The recessed road wheels of a model tank each carry three rubber-tyred discs on one hub. This is the middle one.

Datum: the disc's middle plane.

- Hub barrel 10.95 mm across; a 12 mm shoulder stands 2.4 mm outboard of the datum. The disc comes on from the hull side and stays on for good.
- Tyre: 4 mm wide, 42.4 mm bore as moulded, to be stretched by 1 mm. A groove round its bore is 0.5 mm deep, 1.4 mm wide at the mouth and 0.6 mm at the bottom.
- At the rim, track horns pass 2.6 mm inboard and the next tyre 2.8 mm outboard.
- Load: up to 70 N on one wheel, and side pushes from the horns.
- Dust and damp grass.
- 24,000 a year.

A disc with one rim pulls straight out of a die along its axis, so zinc die casting suits it. Only the bore needs machining. It is reamed to 11.0 mm, and the 0.05 mm left over the barrel takes retaining compound.

The hub is 4.8 mm long and 14.4 mm across. Its front face sits on the shoulder, and its length holds the disc square when a horn pushes on the rim.

The rim is 43.4 mm across, which stretches the tyre by the 1 mm asked, and 4 mm wide like the tyre. A ridge 0.5 mm high fills the tyre's groove and keeps it from walking off sideways.

Between hub and rim runs a dished web, 1.3 to 1.5 mm thick. The dish stiffens it against side pushes and stays within the rim's width near the horns and the next tyre.

The model, in CadQuery:

```python
"""Middle disc. It sits on a recessed wheel's barrel, right behind the outer disc."""

import cadquery as cq

RIM_D = 43.4
TYRE_W = 4
RIM_RIDGE = 0.5
ROW = 4.8
HUB_BARREL = 11


def disc_profile(row, hub_r):
    """Rim and dished web, from the front of the hub round to its back."""
    r, w = RIM_D / 2, TYRE_W / 2
    return [(hub_r, row - 0.3), (r - 1.4, row + 1.4), (r - 1.2, row + w), (r, row + w), (r, row + 0.7), (r + RIM_RIDGE, row + 0.3),
            (r + RIM_RIDGE, row - 0.3), (r, row - 0.7), (r, row - w), (r - 1.2, row - w), (r - 1.6, row + 0.1), (hub_r, row - 1.8)]


blank = (
    cq.Workplane("XZ")
    .polyline([(0, ROW / 2), (7.2, ROW / 2), *disc_profile(0, 7.6), (7.2, -ROW / 2), (0, -ROW / 2)])
    .close()
    .revolve(360, (0, 0, 0), (0, 1, 0))
)

result = blank.faces(">Z").workplane(origin=(0, 0, 0)).hole(HUB_BARREL)
```
